On top of a robot's plastic mast sits a compass, and it needs a lid against rain. The mast is a tube 32 across with a 2 mm wall. The compass hangs inside, flush with the tube's end, and has two M4 threads facing outwards, 7 below that end and a quarter turn apart; the tube has 4.5 holes in front of them. The same two screws, 12 long, should hold cap, tube and compass together. Nothing here may be magnetic. The mast shakes and takes 20 g when the robot drops off a kerb. We need 20 a year.

Twenty plain round caps don't justify a mould. I turn them from white acetal rod, which is not magnetic and takes up hardly any water.

The cap is 38 across and 46 high, with a closed 3 mm roof that rests on the tube's end. Its bore is 32.2, an easy slide over the tube, and leaves a 2.9 mm wall.

Two 4.5 holes lie 7 mm below the roof's inner face, a quarter turn apart, in line with those in the tube. A 12 mm screw passes 0.8 of washer, 2.1 of cap and 2 of tube and still has nearly 7 mm in the compass. The skirt runs on 36 mm below the screws, so rain drips off well under the holes, and the long overlap keeps the cap from rocking on its two screws. Water that runs down the cap itself still meets the screws, though. On the bare round wall their flat heads, 7.6 across, would touch only along its crown and stand 0.4 mm off it at the sides, and rain could creep in through the cap's two holes. So each hole starts in a flat seat, 10 across and 0.8 deep, for a nylon sealing washer 9 across and 0.8 thick. The seat leaves 2.1 mm of wall, and the washer brings the head back level with the crown, so the 12 mm screws still suit. I ask whoever keeps the mast's parts list to add the two washers.

The model, in build123d:

```python
"""Mast cap, roof up; z = 0 is the skirt's open lower edge, and the tube's end lies at z = 43."""

from build123d import *

CLEAR = {3: 3.4, 4: 4.5, 5: 5.5, 6: 6.6, 8: 8.4}
LEAD_IN = 0.5
SEALING_WASHER = (4.3, 9, 0.8)  # bore, diameter, thickness
MAST_CAP, CAP_ROOF, CAP_BORE, CAP_SCREW_DOWN, CAP_SCREW_TURNS = [(38, 46)], 3, 32.2, 7, (180, 270)
DOWN = (Align.CENTER, Align.CENTER, Align.MAX)
CENTRE = [(0, 0)]


def length(steps):
    return sum(run for _, run in steps)


def facing(origin, z_dir, x_dir):
    return Plane(origin, x_dir=x_dir, z_dir=z_dir).location


def under(z):
    return Pos(0, 0, z) * Rot(180, 0, 0)


def radial(r, z, turn=0):
    return Rot(0, 0, turn) * facing((r, 0, z), (1, 0, 0), (0, 1, 0))


def contour(steps, side=1):
    """(radius, z) along a turned outside (side 1) or bore (side -1), with a lead-in on each edge that stands out."""
    points, z = [], 0
    for k, (d, run) in enumerate(steps):
        rises = [side * (d - steps[j][0]) / 2 if 0 <= j < len(steps) else d for j in (k - 1, k + 1)]
        first, last = [0 if rise < 0.8 else LEAD_IN if rise > 2 and d > 30 else 0.3 for rise in rises]
        points += [(d / 2 - side * first, z), (d / 2, z + first), (d / 2, z + run - last), (d / 2 - side * last, z + run)]
        z += run
    return list(dict.fromkeys(points))


def half_section(steps, bore=None):
    inside = contour(bore, -1) if bore else [(0, 0), (0, length(steps))]
    with BuildSketch(Plane.XZ) as s:
        Polygon(*contour(steps), *inside[::-1], align=None)
    return s.sketch


def holes(face, points, d, depth):
    with Locations(*[face * Pos(*p) for p in points]):
        Cylinder(d / 2, depth, align=DOWN, mode=Mode.SUBTRACT)


depth = length(MAST_CAP) - CAP_ROOF
with BuildPart() as p:
    revolve(half_section(MAST_CAP), Axis.Z)
    holes(under(0), CENTRE, CAP_BORE, depth)
    for turn in CAP_SCREW_TURNS:
        # A flat seat for the sealing washer under the screw's head, then the hole
        holes(radial(MAST_CAP[0][0] / 2, depth - CAP_SCREW_DOWN, turn), CENTRE, SEALING_WASHER[1] + 1, SEALING_WASHER[2])
        holes(radial(MAST_CAP[0][0] / 2, depth - CAP_SCREW_DOWN, turn), CENTRE, CLEAR[4], 5)

result = p.part
```
